By this wheel the user cranks a small rotary table, with up to 1 N·m and at up to 100 turns a minute. It goes on a shaft tail of 7.96 mm diameter and 23.5 mm length, which has a flat 1 mm deep centred 18.5 mm from its end; a 39 mm dial, which fingers must reach to set it, ends 23.1 mm from the same end. Two handles with M5 threads 9 mm long, one 7 mm thick and one 6 mm, are to stand opposite each other, the shaft's axis is only 30 mm above the mill's table when the unit is level, and production is 1,000 a year amid oil and coolant.

Height sets the diameter: with 30 mm under the axis, a 57 mm wheel clears the mill's table by 1.5 mm. The handles go into M5 holes 23.5 mm out, so even the thicker one ends at 27 mm, inside the rim. At that radius, 1 N·m takes 1,000 / 23.5 = 43 N at the handle, a light push.

Fingers round a handle do not clear, though: at the bottom of its turn the thicker one passes only 30 - 27 = 3 mm above the mill's table, and can pinch them. Room for a finger, some 20 mm, would leave the handles a radius of only 30 - 20 - 3.5 = 6.5 mm, so the wheel keeps its size. Instead, the unit's instructions must say to crank by the handles only where the wheel stands past the edge of the mill's table, and elsewhere to push only the handle that is above the shaft, half a turn at a time, and then change to the other. That is slower, but even level with the shaft a handle has 30 - 3.5 = 26.5 mm under it. The smooth rim is no substitute: 1 N·m takes 1,000 / 28.5 = 35 N along it, for which oily fingers, with a friction of some 0.1, would have to press with 350 N.

Behind the 14.5 mm thick disc, a 34 mm hub 8.5 mm long keeps it away from the dial, so that fingertips reach the dial's rim. The hub also has room for an M5 set screw, which bears on the shaft's flat and cannot slip round. A 12 mm screw ends 15 mm from the axis, 2 mm below the hub's surface, where it catches nothing.

The wheel is round, so it is turned from free-cutting steel bar and drilled, with 1.5 mm chamfers on the rim for the hand. It is blackened.

The part in CadQuery (millimetres):

```python
"""Handwheel.

Z runs along the shaft, toward the handles. The end of the shaft's tail is at Z = 100.5,
flush with the wheel's face; the hub begins at Z = 77.5, 0.1 mm clear of the dial.
"""

import cadquery as cq

EDGE = 0.5  # broken edges
TAIL_D = 8
DIAL_END = 77.5
HUB_D, RIM_D, RIM_AT, RIM_END, RIM_EDGE, HUB_SCREW_AT = 34, 57, 86, 100.5, 1.5, 82
HANDLE_R = 23.5
HANDLE_ANGLE = 53
HANDLE_M = 5

hub = (
    cq.Workplane("XY", origin=(0, 0, DIAL_END))
    .circle(HUB_D / 2)
    .extrude(RIM_AT - DIAL_END)
    .faces("<Z")
    .edges()
    .chamfer(EDGE)
)

rim = (
    cq.Workplane("XY", origin=(0, 0, RIM_AT))
    .circle(RIM_D / 2)
    .extrude(RIM_END - RIM_AT)
    .faces("<Z or >Z")
    .edges()
    .chamfer(RIM_EDGE)
)

# radial screw hole, from the axis out through the -Y side of the hub
hub_screw = cq.Workplane("XZ", origin=(0, 0, HUB_SCREW_AT)).circle(5 / 2).extrude(HUB_D / 2)

wheel = (
    hub.union(rim)
    .faces(">Z")
    .workplane(origin=(0, 0, RIM_END))
    .hole(TAIL_D)
    .faces(">Z")
    .workplane(origin=(0, 0, RIM_END))
    .polarArray(HANDLE_R, HANDLE_ANGLE, 360, 2)
    .hole(HANDLE_M)
    .cut(hub_screw)
)

result = wheel
```
